Each driven wheel of a towing robot runs on a short shaft in two 6204 bearings (20 mm bore, 14 mm wide), 600 a year. From the inner face of the inner bearing, the outer bearing ends at 56 mm; a 28 mm sleeve stands between their inner rings. A 2 mm ring, a gear from 58 to 73 mm and the wheel's hub from 73 to 102 mm follow, all with a 20 mm bore; gear and hub have keyways for a 6 mm key. The stack is to be clamped from the wheel's side, and the wheel must come off in that direction with little room. The tyre's middle is at 100 mm. It carries 550 N, twice that on a bump, and the gear brings 33 N m, at peak 66.

Everything on this shaft has a 20 mm bore, so it can be one plain diameter with a head. The head, 27 mm across and 6 mm thick, bears on the inner bearing. An M8 screw in the far end pulls bearings, gear and hub against it.

The shaft ends at 101.5 mm, half a millimetre inside the hub, so the screw's washer presses on the hub. With no stub sticking out, the wheel needs little room to come off.

One keyway, 6 mm wide and 32 mm long, runs from 61 to 93 mm and serves both gear and hub.

It is turned from C45. On a bump, 1,100 N acts 51 mm from the outer bearing's middle: 56 N m, or about 71 MPa. At peak torque the 150 mm tyre also pulls with 880 N, and the gear's teeth, on a 108 mm circle, push with 1,300 N at 16.5 mm from that middle. Together that is up to 92 N m, or about 118 MPa; C45 yields at about 300. Where the keyway begins, the moment is smaller and so is the section, and the stress is about 94 MPa.

The part in CadQuery (millimetres):

```python
"""Wheel shaft. z runs outward from the robot's middle: the inner bearing's inner face is at z = 30."""

import cadquery as cq

GEAR_Y = 88
AXLE_D = 20
HOUSING_Y = 30
HUB_END = 132
PITCH = {3: 0.5, 4: 0.7, 5: 0.8, 6: 1, 8: 1.25, 10: 1.5, 16: 2}


def tapped(z, d, depth):
    """Blind threads: the tap drill goes three pitches deeper, and ends in its point."""
    core, drilled = d - PITCH[d], depth + 3 * PITCH[d]
    return (
        cq.Workplane("XZ", origin=(0, 0, z))
        .polyline([(0, 0), (d / 2, 0), (d / 2, -depth), (core / 2, -depth), (core / 2, -drilled), (0, -drilled - 0.3 * core)])
        .close()
        .revolve(360, (0, 0), (0, 1))
    )


KEY_DEPTH = {4: (2.5, 1.8), 5: (3, 2.3), 6: (3.5, 2.8)}   # DIN 6885: in the shaft and in the hub
WHEEL_KEY = (6, 32, GEAR_Y + 19)


def key_shape(shaft_d, key):
    width, length, middle = key
    floor = shaft_d / 2 - KEY_DEPTH[width][0]
    return cq.Workplane("YZ", origin=(floor, 0, middle)).slot2D(length, width, 90).extrude(width)


AXLE_END, AXLE_THREAD = HUB_END - 0.5, 16   # the shaft ends inside the hub, so that the wheel comes off within the frame

shaft = (
    cq.Workplane("XY", origin=(0, 0, HOUSING_Y - 6))
    .circle(27 / 2)
    .extrude(6)
    .faces(">Z")
    .workplane()
    .circle(AXLE_D / 2)
    .extrude(AXLE_END - HOUSING_Y)
    .faces("<Z")
    .edges()
    .chamfer(1)
    .faces(">Z")
    .edges()
    .chamfer(0.8)
    .cut(tapped(AXLE_END, 8, AXLE_THREAD))
    .cut(key_shape(AXLE_D, WHEEL_KEY))
)

result = shaft
```
